Behind a toy creature's mouth, an atomiser disc sits in a soft ring on a water tank. One piece has to hold that ring down, lead the mist out and carry a small lamp below the mouth.

All positions are from the disc's axis and the flat rim of the tank's seat, with forward positive.

* Seat: 22.8 mm outside, 20.4 mm bore, 3 mm deep. The silicone ring in it is 3.5 mm thick and must be pressed flush.
* Disc: mist leaves from its middle 8 mm.
* Four bosses, 4.4 mm across, 8.4 mm to each side and 10 mm above and below, cored for 2.2 mm tapping screws.
* Lamp: 3 mm, with a flange 3.8 mm across and 1 mm thick, and legs cut to 4 mm. It looks forward, 11.2 mm below the axis. Its wires leave to one side.
* The toy's face lies 6.8 mm ahead of the seat; only the lamp may pass through it.
* Splashed with water in use. 100,000 a year.

The ring seals only if it is pressed evenly, so the base is a flat plate 2 mm thick that covers the whole seat, with a screw hole near each corner. Drawn down to the rim, it squeezes the ring from 3.5 to 3 mm all round.

From the plate a tube of 11 mm runs forward to 6.1 mm, short of the face. The 20 mm ring can shift by 0.2 mm in its seat, and the plate by 0.1 mm round its screws. The bore is therefore 8.8 mm at the seat, which leaves the 8 mm of mist 0.4 mm a side for these 0.3 mm. From there the core's draft widens it to 9 mm at the front, where the tube's wall is still 0.9 mm. A bore of 8.4 mm that narrows forward, to 8.2 mm, would leave only 0.1 mm a side: mist would wet the wall, and the water would run back down the slope to the disc.

The lamp gets a 6.1 mm post on the same plate, which saves a bracket. Its pocket is 3.86 mm wide and 5 mm deep: 1 mm for the flange and 4 mm for the legs. A slot in the side lets the wires out. The pocket's floor keeps 1.1 mm of plate between the lamp and the wet side.

ABS stands the splashes, and the lamp can be glued into it. The piece is moulded without slides; as the bore widens forward, its core stands on the front side, as does that of the lamp's pocket.

The model, in CadQuery:

```python
"""Nozzle. Four screws draw it down on the seat, so that it squeezes the atomiser's ring by a seventh. It carries the mouth lamp.

z points forward and y up; the seat's rim lies at z = 39, and the disc's axis at x = 0, y = 26.
"""

import cadquery as cq

DRAFT = 1.0
CLEAR_D = 2.4
MOUTH_Z = 26
MOUTH_LAMP_Z = 14.8
TANK_Y = (-36, -26.5)
RING_D = 20
SEAT_DEPTH = 3
SEAT_WALL = 1.4
CLAMP_T, CLAMP_X, CLAMP_Z, CLAMP_EAR = 2, 8.4, 10, 2.4
CLAMP_SCREWS = [(side * CLAMP_X, MOUTH_Z + way * CLAMP_Z) for side in (1, -1) for way in (1, -1)]
NOZZLE_D, NOZZLE_BORE, NOZZLE_Y = 11, 8.8, -45.1
LAMP_FLANGE = 3.8


def stud(at, d, z0, z1, draft=0.0):
    """A round of diameter d at z0, drawn to z1; a negative draft widens it."""
    return cq.Workplane("XY", origin=(*at, z0)).circle(d / 2).extrude(z1 - z0, taper=draft)


TANK_FRONT = -TANK_Y[0]
MOUTH = (0, MOUTH_Z)
SEAT_TOP = TANK_FRONT + SEAT_DEPTH


def nozzle_bore():
    """Widens forward, so that water on its wall runs away from the disc."""
    return stud(MOUTH, NOZZLE_BORE, SEAT_TOP, -NOZZLE_Y, -DRAFT)


face, lamp = SEAT_TOP + CLAMP_T, (0, MOUTH_LAMP_Z)
floor = -NOZZLE_Y - 5

plate = (
    cq.Workplane("XY", origin=(*MOUTH, SEAT_TOP))
    .rect(2 * (CLAMP_X + CLAMP_EAR), 2 * (CLAMP_Z + CLAMP_EAR))
    .extrude(CLAMP_T)
    .edges("|Z")
    .fillet(CLAMP_EAR)
    .union(stud(MOUTH, RING_D + 2 * SEAT_WALL, SEAT_TOP, face))
    .union(stud(lamp, 6.2, SEAT_TOP, face))
)
lamp_slot = (
    cq.Workplane("XY", origin=(-2, MOUTH_LAMP_Z, face))
    .rect(4, 2.1)
    .extrude(-NOZZLE_Y - face, taper=-DRAFT)
)
screw_holes = (
    cq.Workplane("XY", origin=(0, 0, SEAT_TOP))
    .pushPoints(CLAMP_SCREWS)
    .circle(CLEAR_D / 2)
    .extrude(CLAMP_T)
)

result = (
    plate
    .union(stud(MOUTH, NOZZLE_D, face, -NOZZLE_Y, DRAFT))
    .union(stud(lamp, 6.1, face, -NOZZLE_Y, DRAFT))
    .cut(nozzle_bore())
    .cut(stud(lamp, LAMP_FLANGE + 0.06, floor, -NOZZLE_Y))
    .cut(lamp_slot)
    .cut(screw_holes)
)
```
